We need the core of the flat leg board that a 435 g cardboard robot stands on. Two flat faces, each 0.25 mm thick, are glued to it above and below, and the finished board is 3 mm thick.

Take the datum at the middle of the board, under the robot's chest. The faces are 116 mm wide and run from 140 mm ahead of the datum to 62 mm behind it. A V-shaped cleft parts the two legs: 27 mm wide at the toes, with its point 54 mm ahead of the datum. The core follows that outline.

The torso is glued over the rear 62 mm and presses with about 4 N. The cut edges stay visible and should look like carton board. Use is indoors and dry. We build 30 a year.

The core has to fill 2.5 mm between the faces and weigh little. A solid filling would do the first but not the second: with its faces it comes to 3 mm of card, against about 0.8 mm for three 0.25 mm plies.

So I take one sheet of 0.25 mm card, cut it flat and corrugate it hot. The wave has a pitch of 6.5 mm and flanks at 38°. Its middle rises 2.25 mm, and with the sheet's thickness the crests just touch both faces, where the glue goes. Crests are rounded to about 0.5 mm at the sheet's middle.

The wave takes up 1.23 times its length, so the flat blank is about 248 mm long for a 202 mm leg.

The crests run across the legs, which puts the wave on view along the long outer edges. About nine waves lie under the torso and share the 4 N, which is under 0.5 N on each 116 mm crest. Corners are rounded to 1 mm, except at the cleft's point.

The model, in build123d:

```python
"""Leg fluting. z = 0 is the underside of the finished board, so the core starts at z = 0.25; the toes point to -y."""

import math
from itertools import pairwise
from build123d import *

BOARD = 1.2
LIMB_BOARD = 3
PAPER = 0.25
FLUTE_PITCH = 6.5
FLUTE_ANGLE = 38
FLUTE_RISE = LIMB_BOARD - 3 * PAPER  # of the fluting's middle
FLUTE_PEAK = FLUTE_PITCH / 4 * math.tan(math.radians(FLUTE_ANGLE))
FLUTE_R = (FLUTE_PEAK - FLUTE_RISE / 2) / (1 / math.cos(math.radians(FLUTE_ANGLE)) - 1)
TORSO_D = 62
LEG_W, LEG_REACH = 116, 140
SPLIT_L, SPLIT_W = 86, 27
LEG_LAP = TORSO_D  # glued under the whole depth of the torso


def creased(plane, *path, thick=BOARD, radius=None):
    """Section of a board whose middle runs along path and is rounded at each corner, as a crease or to that radius."""
    radius = radius or 1.5 * thick
    path = [Vector(p) for p in path]
    ways = [(b - a).normalized() for a, b in pairwise(path)]
    left = lambda way, distance: Vector(-way.Y, way.X) * distance
    with BuildSketch() as section:
        with BuildLine():
            for side in (thick / 2, -thick / 2):
                reached = path[0] + left(ways[0], side)
                for corner, (before, after) in zip(path[1:], pairwise(ways)):
                    run = radius * (after - before).length / (after + before).length
                    start, end = corner - before * run + left(before, side), corner + after * run + left(after, side)
                    Line(reached, start)
                    TangentArc(start, end, tangent=before)
                    reached = end
                Line(reached, path[-1] + left(ways[-1], side))
            for end in (0, -1):
                Line(path[end] + left(ways[end], thick / 2), path[end] - left(ways[end], thick / 2))
        make_face()
    return plane * section.sketch


def both_sides(*half):
    """A path that is symmetric about its second axis, from its half on the plus side."""
    return [*((-u, v) for u, v in reversed(half)), *half]


def leg_outline():
    """y = 0 under the chest."""
    half = [(SPLIT_W / 2, -LEG_REACH), (LEG_W / 2, -LEG_REACH), (LEG_W / 2, LEG_LAP)]
    with BuildSketch() as outline:
        Polygon(*both_sides(*half)[:3], (0, SPLIT_L - LEG_REACH), *half, align=None)
        fillet(outline.vertices().filter_by(lambda v: v.X != 0), 1)
    return outline.sketch


def crests(outline):
    """Numbers of the fluting's crests, from before the outline to past it; crest k lies at y = k half pitches, the even ones on top."""
    box = outline.bounding_box()
    return range(math.floor(2 * box.min.Y / FLUTE_PITCH) - 1, math.ceil(2 * box.max.Y / FLUTE_PITCH) + 2)


outline = leg_outline()

wave = [(k * FLUTE_PITCH / 2, LIMB_BOARD / 2 + FLUTE_PEAK * (-1) ** k) for k in crests(outline)]
with BuildPart() as part:
    extrude(creased(Plane.YZ, *wave, thick=PAPER, radius=FLUTE_R), amount=LEG_W, both=True)
    extrude(outline, amount=LIMB_BOARD, dir=(0, 0, 1), mode=Mode.INTERSECT)

result = part.part
```
